- Two a year: the part that holds a rover's two cameras as a stereo pair and joins them to the tilt yoke.
- Datum: midpoint between the camera centres; x across, y up, in mm.
- Cameras: on the front face, centres at x = ±88, each 52 wide and 60 high, about 0.2 kg with its lens. Each has M3 threads, 6 deep, at (-15, -20) and (15, 20) from its centre.
- Yoke: 2 mm sheet on the rear face, with 3.4 mm holes at x = ±7, y = 19. The front is closed by film, so no nuts there.
- Both cameras must keep the same direction while the head pans and tilts.
- Room: it shouldn't show beyond the cameras' outer edges, x = ±114.
- Dry air, full sun.

What matters is that both cameras stay parallel, and one flat plate behind them gives that without adjustment. I laser-cut it from 3 mm 5052-H32 sheet, 224 x 60 mm, so it ends 2 mm inside the cameras' edges.

Each camera hangs about 35 mm in front and twists its half of the plate with 0.2 x 9.81 x 0.035 = 0.07 N m. Over 80 mm that turns it by about 0.02°, and both sides turn the same way.

The cameras are screwed from behind through four 3.4 mm holes. The yoke's two holes are tapped M3 in the plate itself: six turns of thread are enough for a head of this weight, and no nut stands out in front. The plate is anodised black.

The model, in build123d:

```python
"""Camera bar."""

from build123d import *

TILT_Z = 742
CAMERA_Z = 723
CAMERA_BAR_T = 3
BASELINE = 176
CAMERA_W = 52
CAMERA_H = 60
CAMERA_BOLTS = ((-15, -20), (15, 20))
YOKE_BOLTS = (-7, 7)
CLEAR = {2: 2.4, 2.5: 2.9, 3: 3.4, 4: 4.5, 5: 5.5, 6: 6.6}  # clearance holes, ISO 273 medium
ON_BASE = (Align.CENTER, Align.CENTER, Align.MIN)
Z = Vector(0, 0, 1)


def holes(mouths, along, d, depth, sink=0):
    """Holes that start at the mouths and run along a direction; sink is the diameter of a 90 degree countersink."""
    with Locations(*[Plane(origin=m, z_dir=along) for m in mouths]):
        Cylinder(d / 2, depth, align=ON_BASE, mode=Mode.SUBTRACT)
        if sink:
            Cone(sink / 2, d / 2, (sink - d) / 2, align=ON_BASE, mode=Mode.SUBTRACT)


def level(points, z):
    return [(x, y, z) for x, y in points]


CAMERA_SCREWS = [(s * BASELINE / 2 + x, z) for s in (-1, 1) for x, z in CAMERA_BOLTS]

with BuildPart() as bar:
    with BuildSketch():
        RectangleRounded(BASELINE + CAMERA_W - 4, CAMERA_H, 3)
    extrude(amount=CAMERA_BAR_T)
    holes(level(CAMERA_SCREWS, 0), Z, CLEAR[3], CAMERA_BAR_T)
    holes([(x, TILT_Z - CAMERA_Z, 0) for x in YOKE_BOLTS], Z, 3, CAMERA_BAR_T)

result = bar.part
```
